- Four of these carry a vacuum oven's floating glass pane inside its door and guide the springs that press it to the gasket.
- Datum: the inner face of the door's skin, from which an M5 stud stands 12 mm high. At its root the stud has a weld flange, Ø6.5 and 1 mm high. A 1.5 mm sheet with a Ø8 hole lies round the stud and must be clamped to the skin.
- The pane hangs on 1.5 mm steel ears with Ø7.6 holes. At rest an ear's near face is 35.9 mm from the skin. It must be free to move 2 mm toward the skin and 2.5 mm away, and no further.
- Spring: Ø14 outside, Ø11.2 inside. It pushes the ear with 42 N when it is 29.9 mm long.
- An M4 nut, 3.2 mm high, on a 12 × 1 mm washer keeps the ear on.
- With its steel edging the pane weighs about 6.3 kg, or 62 N. Play in the holes may leave it on two rods.
- With the door shut, the cabinet's face is 46.5 mm from the skin.
- 4,800 a year.

One turned piece does four jobs: it clamps the sheet, seats the spring, guides the ear and limits its travel.

I start from 14 mm hexagon bar. The lowest 4.5 mm stay hexagonal, as a grip for the spanner and a seat for the Ø14 spring. That seat lies 6 mm from the skin, which gives the spring its 29.9 mm.

The shank is Ø10 and runs inside the spring with 0.6 mm to spare all round. Strength doesn't govern: 31 N at 33 mm over the bored section gives 1,023 / 92 = 11 MPa.

A Ø6 journal, 6 mm long, carries the 1.5 mm ear and leaves it 4.5 mm of travel. The shoulder below stops it on the way in, the washer on the way out. The washer tightens against the journal's end, so the nut never clamps the ear. A groove behind the M4 thread lets the nut run home.

The rod is 43.4 mm long and ends 1.6 mm short of the cabinet's face. Free-cutting steel suits 4,800 a year on a lathe; zinc keeps off rust.

The part in CadQuery (millimetres):

```python
"""Guide rod. Screws onto a stud until its foot, the spring's seat, bears on the sheet; journal for the pane's ear, M4 end. Both threads take threadlocker.
z = 0 is the foot's underside, 1.5 mm from the door's skin; z points away from the skin"""

import math
import cadquery as cq

MOUTH_Y = -6
GASKET_BEAD = 6.6
DOOR_Y = -48
DOOR_T = 1.5
RETAINER_T = 1.5
PANE_Y = MOUTH_Y - GASKET_BEAD  # its sealing face
PAD_T = 2
CARRIER_T = 1.5
FLOAT_IN, FLOAT_OUT = 2, 2.5  # how far the pane floats into the door and out of it
ROD_D, ROD_JOURNAL, ROD_AF, ROD_FOOT, ROD_TAIL = 10, 6, 14, 4.5, 5
ROD_SINK, ROD_DEPTHS = 9.5, (13.5, 16)  # countersink over the stud's flange; M5 thread and its core hole
SKIN_Y = DOOR_Y + DOOR_T
EAR_Y = PANE_Y + PAD_T
ROD_Y = SKIN_Y + RETAINER_T
ROD_L = EAR_Y + CARRIER_T + FLOAT_OUT + ROD_TAIL - ROD_Y
TAP_DRILL, DRILL_POINT = 4.2, 140
RELIEF = (3, 1.2)  # root and width


def revolved(*points):
    """A round piece from the radius and height of its corners, revolved about z."""
    return cq.Workplane("XZ").polyline(points).close().revolve(360, (0, 0), (0, 1))


def hexagon(across_flats):
    """Corners of a hexagon, two of them on the x axis."""
    corner, flat = across_flats / math.sqrt(3), across_flats / 2
    return [(corner, 0), (corner / 2, flat), (-corner / 2, flat), (-corner, 0), (-corner / 2, -flat), (corner / 2, -flat)]


r, journal, shoulder, end = ROD_D / 2, ROD_JOURNAL / 2, EAR_Y - FLOAT_IN - ROD_Y, ROD_L - ROD_TAIL
root, width = RELIEF
rod = revolved(
    (0, 0), (r, 0), (r, shoulder - 0.3), (r - 0.3, shoulder), (journal, shoulder), (journal, end),
    (root / 2, end), (root / 2, end + width), (2, end + width),
    (2, ROD_L - 0.5), (1.5, ROD_L), (0, ROD_L),
)
foot = cq.Workplane("XY").polyline(hexagon(ROD_AF)).close().extrude(ROD_FOOT)

# core hole, with the drill's point
core = TAP_DRILL / 2
point = core / math.tan(math.radians(DRILL_POINT / 2))
core_hole = revolved((0, 0), (core, 0), (core, ROD_DEPTHS[1]), (0, ROD_DEPTHS[1] + point))

result = (
    rod.union(foot)
    .faces("<Z").workplane(origin=(0, 0, 0))
    .cskHole(5, ROD_SINK, 90, depth=ROD_DEPTHS[0])
    .cut(core_hole)
)
```
